- Side door of an outdoor generator set, for access to the alternator. It keeps in noise and keeps out rain.
- Opening: 746 x 1,182 mm. Datum: its lower corner at the hinges, and the wall's outer face.
- Three hinges at heights of 118, 859 and 1,063 mm. Their M6 screws, 28 and 64 mm from the edge, go into a tapped strip behind the door's sheet.
- Slam latch 651 mm across and 587 mm up. Its dish, 110 x 96 mm, is tilted in from outside; four M4 screws hold it.
- The frame's rubber seal lies 7 to 21 mm inside the opening's edge. Its crest is 34 mm deep and should be squeezed 2 mm. Separate rails press it at top and bottom.
- An earth strap needs an M6 stud in the hinge-side edge, 960 mm up.
- The door swings about 177°, onto a rubber buffer on the wall, 168 mm beyond the opening's hinge-side edge and 425 mm up. Nothing holds it there.
- 120 a year.

Few doors a year and many cut-outs point to laser-cut, folded sheet: 2 mm DC01, powder-coated.

The leaf is 740 x 1,173 mm, which leaves 3 mm at the sides and bottom and 6 mm at the top. Its sides fold back 36 mm, 2 mm past the seal's free crest, and then 18 mm inward as the land that presses the seal. The top and bottom have plain 32 mm flanges, and the rails complete the land there, so only two edges need a return fold.

The latch's opening is 114 x 97 mm. That is 0.5 mm of play round the dish, and 3 mm more toward the hinges for tilting it in. The nine hinge holes are 7 mm, clear of M6, because 2 mm sheet would hold too little thread. A 6 mm hole in the edge takes the earth stud.

The bare leaf weighs 1.01 m² × 15.7 kg/m² = 16 kg.

Folds that stop short at their bends leave a slit about 3 mm wide at each corner, which lets rain and noise in behind the seal. So each flange runs on to the leaf's sides, 36 mm deep over its last 18 mm, and covers the ends of the side and its land with a gap of 0.2 mm. All four corners, with the reliefs of their bends, are welded shut and ground before coating.

Nothing holds the door on its buffer, so wind can swing its 16 kg against someone at the alternator. A hook stay to the sill therefore holds it open at about 90°. For the stay's eye, the sheet has two 6 mm holes for M6 press-in studs, 30 mm apart and centred 300 mm across and 60 mm up. The eye's centre is 40 mm deep, 13 mm proud of the 25 mm foam lining glued behind the sheet. The lining's designer is asked to cut away 70 x 40 mm round the eye.

The sill's designer is asked for the stay's pivot, 250 mm across, 60 mm up and 60 mm deep, and for a clip to stow it. The stay is then 420 mm long from pivot to eye. With the door shut, it lies behind the eye and ends 670 mm across, inside the opening.

CAD program (CadQuery, mm):

```python
"""Alternator door."""

import cadquery as cq

T, BEND = 2, 4  # sheet, and the outside radius of its bends
CORNER_GAP = 0.2  # between the lapped folds, until they are welded
CONTROL_LATCH_X = 1106
CONTROL_HINGE_X = 1852
CONTROL_BAY = (CONTROL_LATCH_X, CONTROL_HINGE_X)
SILL_Z, HEADER_Z = 690, 1872
DOOR_GAP, DOOR_DEPTH, DOOR_LIP = 3, 36, 18
DOOR_Z = (SILL_Z + DOOR_GAP, HEADER_Z - 2 * DOOR_GAP)
HINGE_Z = (808, 1549, 1753)
BOND_Z = 1650
DOOR_STUD_IN = 18
DOOR_LEAF_HOLES = ((28, -12), (28, 12), (64, 0))
LATCH_Z = 1277
LATCH_IN = 95
LATCH_HOLES = [(u, v) for u in (-28, 48) for v in (-56, 56)]
CLINCH_HOLE = {4: 5.4, 5: 6.4, 6: 8.7}
STAY_AT, STAY_PITCH = (300, 60), 30  # studs for the stay's eye, from the opening's lower corner at the hinges


def middle(span):
    return (span[0] + span[1]) / 2


def length(span):
    return span[1] - span[0]


def block(width, depth, height, y=0):
    """A box centred in x and z that rises from y."""
    return cq.Workplane("XY", origin=(0, y, 0)).box(width, depth, height, centered=(True, False, True))


def pan(width, height, lip, depth, flange):
    """A sheet pan with its face on y = 0 and four flanges toward +y; those at the sides have lips inward."""
    upright = (
        block(width - 2 * BEND, flange, height)
        .edges("|X and <Y").fillet(BEND)
        .cut(block(width, flange, height - 2 * T, T).edges("|X and <Y").fillet(BEND - T))
    )
    # The corners are lapped, and welded tight with their reliefs: the flanges' ends cover the sides and their lips
    tabs = (
        block(width, depth - BEND, height, BEND)
        .edges("|Z and >Y").fillet(BEND)
        .cut(block(width, depth, height - 2 * T))
        .cut(block(width - 2 * lip, depth, height))
    )
    reliefs = block(width, BEND, height).cut(block(width, BEND, height - 2 * BEND))
    across = (
        block(width, depth, height - 2 * (T + CORNER_GAP))
        .edges("|Z").fillet(BEND)
        .cut(block(width - 2 * T, depth - 2 * T, height, T).edges("|Z").fillet(BEND - T))
        .cut(block(width - 2 * lip, depth, height, depth / 2))
        .cut(reliefs)
    )
    return upright.union(tabs).union(across)


def latch_dish(grow, swing_room=0):
    half = [(48 + grow, 48 + grow), (-32 - grow / 2 - swing_room, 48 + grow), (-62 - grow - swing_room, 10)]
    return half + [(u, -v) for u, v in reversed(half)]


def door(bay):
    """A door about its middle, hinged toward -x."""
    edge, mid = length(bay) / 2, middle(DOOR_Z)
    latch = cq.Workplane("XZ", origin=(edge - LATCH_IN, 0, LATCH_Z - mid))
    hinge_holes = (
        cq.Workplane("XZ")
        .pushPoints([(u - edge, z + v - mid) for z in HINGE_Z for u, v in DOOR_LEAF_HOLES])
        .circle(7 / 2)
        .extrude(-T)
    )
    stud_hole = (
        cq.Workplane("YZ", origin=(-edge, 0, 0))
        .center(DOOR_STUD_IN, BOND_Z - mid)
        .circle(6 / 2)
        .extrude(DOOR_GAP + T)
    )
    stay_holes = (
        cq.Workplane("XZ")
        .pushPoints([(STAY_AT[0] + s * STAY_PITCH / 2 - edge, SILL_Z + STAY_AT[1] - mid) for s in (-1, 1)])
        .circle(6 / 2)
        .extrude(-T)
    )
    dish = latch.polyline(latch_dish(0.5, 3)).close().extrude(-T).edges("|Y").fillet(6)
    latch_holes = latch.pushPoints(LATCH_HOLES).circle(CLINCH_HOLE[4] / 2).extrude(-T)
    return (
        pan(2 * (edge - DOOR_GAP), length(DOOR_Z), DOOR_LIP, DOOR_DEPTH, DOOR_DEPTH - BEND)
        .cut(hinge_holes)
        .cut(stud_hole)
        .cut(stay_holes)
        .cut(dish)
        .cut(latch_holes)
    )


result = door(CONTROL_BAY)
```
